Please design the collar that fastens a valve's support tube to the outside of an oven wall.

The tube is 15.875 mm in diameter and passes through a 17.5 mm hole. Two 8-32 screws come through the wall towards you, 25.4 mm apart on a line through the tube's axis. The collar must slide along the tube and lock wherever the wall happens to be, with a hand key from the side. With the thickest wall, only 9 mm of tube is left for it.

It carries the whole 1.1 kg unit and a 50 N push about 100 mm further along the tube. The wall is warm but not at oven heat. 500 a year.

Walls differ in thickness, so the collar clamps at any point of the tube instead of stopping on a shoulder. It is a slit ring, turned from 6061, drilled, tapped and anodised black.

The thickness is set by the pinch screw. A 6-32 head needs a 6 mm counterbore from the side; a 7 mm ring leaves 0.5 mm on each side of it and fits the 9 mm available. The screw crosses a 1 mm slit, 12.3 mm from the axis, and closes the 15.9 mm bore on the tube. Where its thread comes out through the curved rim, a 5.2 mm spot face gives a clean end.

The 8-32 holes are tapped right through, since the wall screws bring no nuts, and countersunk on the wall side so that the screws start easily. An outside of 34.9 mm leaves 2.7 mm of metal beyond those threads.

CAD program (build123d, mm):

```python
"""Wall ring."""

import math
from build123d import *

INCH = 25.4
LEAD = 0.3  # lead-in chamfers and broken edges
UNC_6_32 = (3.51, INCH / 32, 2.75, 3.7)
UNC_8_32 = (4.17, INCH / 32, 3.4, 4.4)
MOUNT_PITCH = INCH
RING_D, RING_BORE, SLIT_W = 34.9, 15.9, 1
WALL_RING_T = 7
PINCH_UP = 12.3
PINCH_SEAT = 5.3
PINCH_BORE = 6
PINCH_EXIT_BORE, PINCH_EXIT_SEAT = 5.2, 9  # spot face where the wall ring's thread comes out
UP = (Align.CENTER, Align.CENTER, Align.MIN)
DOWN = (Align.CENTER, Align.CENTER, Align.MAX)


def chamfered(profile):
    """The corners (radius, z) of a turned profile given as (diameter, z) or (diameter, z, chamfer)."""
    points = [Vector(p[0] / 2, p[1]) for p in profile]
    corners = []
    for k, (given, point) in enumerate(zip(profile, points)):
        if len(given) == 2:
            corners.append(point)
        else:
            corners += [point + (near - point).normalized() * given[2] for near in (points[k - 1], points[(k + 1) % len(points)])]
    return [(p.X, p.Y) for p in corners]


def half_section(outside, inside=None):
    """Half of a turned piece's section. Both profiles run toward +z."""
    inside = inside or [(0, outside[0][1]), (0, outside[-1][1])]
    with BuildSketch(Plane.XZ) as section:
        Polygon(*chamfered(outside + inside[::-1]), align=None)
    return section.sketch


def pair(radius, angle):
    """Two opposite points."""
    x, y = radius * math.cos(math.radians(angle)), radius * math.sin(math.radians(angle))
    return [(x, y), (-x, -y)]


MOUNT_SCREWS = pair(MOUNT_PITCH / 2, 0)


def pinch_cutter(z):
    """The slit of a clamp ring, and the hole for the 6-32 screw that draws it shut."""
    with BuildPart() as cutter:
        Box(SLIT_W, RING_D, 2 * RING_D, align=(Align.CENTER, Align.MIN, Align.CENTER))
        with Locations(Location((0, PINCH_UP, z), (0, 90, 0))):
            Cylinder(UNC_6_32[0] / 2, RING_D / 2, align=DOWN)
            Cylinder(UNC_6_32[3] / 2, RING_D / 2, align=UP)
            with Locations((0, 0, PINCH_SEAT)):
                Cylinder(PINCH_BORE / 2, RING_D / 2, align=UP)
    return cutter.part


def wall_ring_profile():
    return [(RING_D, 0, LEAD), (RING_D, WALL_RING_T, LEAD)], [(RING_BORE, 0, LEAD), (RING_BORE, WALL_RING_T, LEAD)]


with BuildPart() as ring:
    revolve(half_section(*wall_ring_profile()), axis=Axis.Z)
    with Locations(*[(x, y, WALL_RING_T) for x, y in MOUNT_SCREWS]):  # 8-32, for the oven wall
        CounterSinkHole(UNC_8_32[0] / 2, UNC_8_32[0] / 2 + LEAD, counter_sink_angle=90)
    add(pinch_cutter(WALL_RING_T / 2), mode=Mode.SUBTRACT)
    with Locations(Location((-PINCH_EXIT_SEAT, PINCH_UP, WALL_RING_T / 2), (0, 90, 0))):
        Cylinder(PINCH_EXIT_BORE / 2, RING_D / 2, align=DOWN, mode=Mode.SUBTRACT)

result = ring.part
```
